- Fixed axle on which a 12 kg flywheel spins at about 430 turns a minute.
- Datum: the wheel's middle plane; everything is the same on both sides.
- Bearings: two 6001 (12 x 28 x 8 mm) in the wheel's hub, with inner faces 38 mm from the datum. Between them the hub's bore is 22 mm.
- Frame: two 4 mm steel plates with inner faces 50 mm from the datum. Each has a slot 12.4 mm wide, open at one end. A loose ring, 4 mm long, fills the space between bearing and plate.
- The axle must be locked in the slots without squeezing the bearings' balls, and must come out for a new belt.
- Belt pull: 900 N, 38 mm to one side.
- Under a cover, dry. 2,000 a year.

Everything on this axle is clamped in one line, so its shoulders matter most. The middle is 15 mm across and 76.15 mm long. Its ends stop the two inner rings, and it clears the wheel's bore by 3.5 mm all round. Nut, washer, plate, ring and inner ring are then squeezed against a solid shoulder. The clamping force stays off the balls only if these shoulders are no closer together than the steps in the hub that stop the outer rings. With both pairs 76 mm apart, an axle turned 0.2 mm short would draw the inner rings inward and squeeze the balls. So the middle is made 76.1 to 76.2 mm long, and the wheel's designer is asked to keep the hub's steps 76.0 mm apart at most. The second bearing is then pressed in by both rings until its inner ring meets the shoulder, while the first bearing rests on both of its own.

The longer middle takes room between the plates. With two bearings and two 4 mm rings it could come to 76.2 + 16 + 8 = 100.2 mm, and the plates are 100 mm apart. The designer of the loose rings is therefore asked to make them 3.9 mm long, which brings the longest stack to 100.0 mm.

Outside the shoulders the axle is 12 mm, to suit both bearings and slots. The last 20 mm at each end is threaded M12, starting at the plate's outer face, so the slot bears on plain shank and not on thread. At 148 mm overall, the ends stand about 3 mm past a washer and lock nut.

The belt pulls close to one bearing, 8 mm from the plate: 900 N x 8 mm = 7 Nm, over 170 mm³ = 42 MPa. C45 steel carries that easily and turns to clean seats and threads. Blackening is enough under a cover and adds no thickness to the fits.

The model, in CadQuery:

```python
"""Flywheel axle."""

import cadquery as cq

BEARING_6001 = (12, 28, 8, 17.6)
WHEEL_HUB = 46
SPINDLE_WAIST = 15
SPINDLE_END = 74
SHOULDER_LEAD = 0.075  # at each end; the middle, 76.15 +-0.05, is longer than the hub's between its steps, so the nuts can't squeeze the balls


def both_ends(profile):
    return [(0, profile[0][1]), *profile, *((r, -z) for r, z in profile[::-1]), (0, -profile[0][1])]


SPINDLE_SHOULDER = WHEEL_HUB - BEARING_6001[2] + SHOULDER_LEAD
SPINDLE_PROFILE = [(BEARING_6001[0] / 2 - 1.2, SPINDLE_END), (BEARING_6001[0] / 2, SPINDLE_END - 1.2), (BEARING_6001[0] / 2, SPINDLE_SHOULDER),
                   (SPINDLE_WAIST / 2, SPINDLE_SHOULDER)]
profile = both_ends(SPINDLE_PROFILE)

result = cq.Workplane("XZ").polyline(profile).close().revolve(360, (0, 0, 0), (0, 1, 0))
```
